**Drain for a probe-washing station**
- Takes the overflow from a rinse post in front of it and passes it to a waste hose, by gravity alone, at 100 mL/min.
- Heights count from the plate under the post, positions from the post's axis.
- Inlet: a rubber tube, 8 mm outside, 6 bore, 7 long, 145 up, coming from the front. Its other end rests in the rinse post, 11.8 in front of the axis. A cable tie holds the posts together.
- Outlet: a hose barb facing the rear, 118 up. M6 thread 5 mm long, hexagon 8 across flats, bore 3.2.
- Plate: 2.28 thick, 5.5 mm hole on the axis, 4 mm free beneath.
- Room: rinse post's axis 17.5 in front, its face 8.77; bottle holder 14 to the right; the machine's arm passes 175 up.
- Liquids: water, ethanol, methanol, at 5 to 40 °C.
- One per machine, 400 a year.

The post turns a sideways overflow into a hose connection 27 mm lower. At 100 mL/min the barb's 3.2 mm bore runs at 1,667 / 8.0 = 207 mm/s. That takes 2 mm of head plus losses, so 27 mm is ample.

I use 17.46 mm PTFE rod, which resists the solvents and fits the 17.5 mm spacing. It is drilled from both ends; the side ports and flat seats are milled.

- A 9 mm well, open at the top, lets air in. Its brim is 10 mm above the inlet.
- 27 mm below the brim the well narrows to 4.5 mm. At full width it would leave the barb under 3 mm of thread; now it has about 5.
- The barb's hexagon seats on a 9.6 mm spot face.
- The inlet's seat, 7.7 wide and 3 deep, squeezes the rubber tube and seals it.
- The solid lower part has an M5 thread 24 deep, as PTFE is soft.

The model, in build123d:

```python
"""Drain post."""

from build123d import *

LEFT, RIGHT, FRONT, REAR, DOWN, UP = (Vector(v) for v in ((-1, 0, 0), (1, 0, 0), (0, -1, 0), (0, 1, 0), (0, 0, -1), (0, 0, 1)))
HANGING = (Align.CENTER, Align.CENTER, Align.MAX)
CUT = Mode.SUBTRACT
PITCH = {3: 0.5, 4: 0.7, 5: 0.8, 6: 1, 6.35: 0.907, 12: 1.5}
CORE = {3: 2.5, 4: 3.3, 5: 4.2, 6: 5, 6.35: 5.5, 12: 10.5}
POST_D = 17.46
POST_H = 155
WELL_D = 9
FUNNEL_D = 12
DRAIN_DEPTH = 27
POST_THREAD = 24
THROAT_D, SPOT_D, SPOT_DEPTH = 4.5, 9.6, 1.5  # the drain narrows at the barb, which seats on a spot face
OVERFLOW_AT = 145
OUTLET_AT = 118
OVERFLOW_SEAT, OVERFLOW_SEAT_L, OVERFLOW_BORE = 7.7, 3, 5.5  # the rubber tube is squeezed between the floors of two seats, and swells into its bore


def drill(way, points, d, depth):
    """Holes into a face that looks along way."""
    with Locations(*[Plane(p, z_dir=way) for p in points]):
        Cylinder(d / 2, depth, align=HANGING, mode=CUT)


def thread(way, points, m, depth):
    drill(way, points, m, depth)
    drill(way, points, CORE[m], depth + 2 * PITCH[m])


def turned(profile):
    with BuildSketch(Plane.XZ) as section:
        Polygon(*profile, align=None)
    revolve(section.sketch, Axis.Z)


POST_PROFILE = [(0, 0), (POST_D / 2, 0), (POST_D / 2, POST_H - 0.8), (POST_D / 2 - 0.8, POST_H), (0, POST_H)]


def make_post(depth, toward):
    """A rinse or drain post: a well with a funnel, and the overflow toward its neighbour."""
    with BuildPart() as post:
        turned(POST_PROFILE)
        with Locations((0, 0, POST_H)):
            CounterSinkHole(WELL_D / 2, FUNNEL_D / 2, depth, 90)
        for d, length in ((OVERFLOW_SEAT, OVERFLOW_SEAT_L), (OVERFLOW_BORE, POST_D / 2)):
            drill(toward, [toward * POST_D / 2 + UP * OVERFLOW_AT], d, length)
        thread(DOWN, [(0, 0, 0)], 5, POST_THREAD)
    return post.part


with BuildPart() as post:
    add(make_post(DRAIN_DEPTH, FRONT))
    with Locations((0, 0, POST_H - DRAIN_DEPTH)):
        CounterSinkHole(THROAT_D / 2, WELL_D / 2, POST_H - DRAIN_DEPTH - OUTLET_AT, 118)
    for d, depth in ((SPOT_D, SPOT_DEPTH), (6, POST_D / 2 - 0.5), (CORE[6], POST_D / 2 + THROAT_D / 2 + 0.5)):
        drill(REAR, [(0, POST_D / 2, OUTLET_AT)], d, depth)

result = post.part
```
